- Joins a pull link to the sheet-metal flag that shows whether a breaker is open or closed.
- Datum: the inner face of the flag's leg, measured outward.
- Flag leg: 0 to 2 mm, hole 8.2 mm.
- Link: 2.5 to 5.5 mm, reamed hole 8 mm.
- A wall stands at 13 mm. Its window, 53 x 60 mm, lies opposite the pin over the whole swing, so that the pin can be drawn out through it.
- The flag swings 22° at each operation, 10,000 times; only its own weight and a counter's plunger load the joint.
- It is fitted and removed from the link's side, without play that would blur the display.
- Indoor, unlubricated. Yearly need: 1,200.

The load is slight, so fit and easy removal decide. A headed pin with a spring clip can be pushed in from the link's side and needs no thread that might work loose.

It is turned from C45 bar and zinc plated. The shank is 7.95 mm across: a close running fit in the link, a little looser in the leg. A head 12 mm across and 2 mm thick can't pass the holes, and stays well clear of the wall.

The groove for a DIN 6799 clip starts 5.8 mm under the head. Leg, gap and link take 5.5 mm, so 0.3 mm of end play remains and nothing is pinched. A 0.4 mm chamfer helps the pin in.

CAD program (CadQuery, mm):

```python
"""Flag pin. z = 0 is the underside of the head, 5.6 mm outward from the inner face of the flag's leg; z points outward."""

import cadquery as cq

SHEET_T = 2
PIN_PLAY = 0.05
CLIPS = {8: (6, 12, 0.7), 10: (8, 16, 1), 12: (9, 18.5, 1.1), 16: (12, 23, 1.3)}  # DIN 6799 by shaft: groove, outside, thickness

FLAG_GRIP = SHEET_T + 3.8
diameter = 8
grip = FLAG_GRIP
play = PIN_PLAY

groove, _, clip = CLIPS[diameter]
pin = (
    cq.Workplane("XY")
    .circle((diameter + 4) / 2)
    .extrude(2)
    .faces("<Z")
    .workplane()
    .circle((diameter - play) / 2)
    .extrude(grip)
    .faces("<Z")
    .workplane()
    .circle(groove / 2)
    .extrude(clip + 0.05)
    .faces("<Z")
    .workplane()
    .circle((diameter - play) / 2)
    .extrude(1.5)
    .faces("<Z")
    .edges()
    .chamfer(0.4)
)

result = pin
```
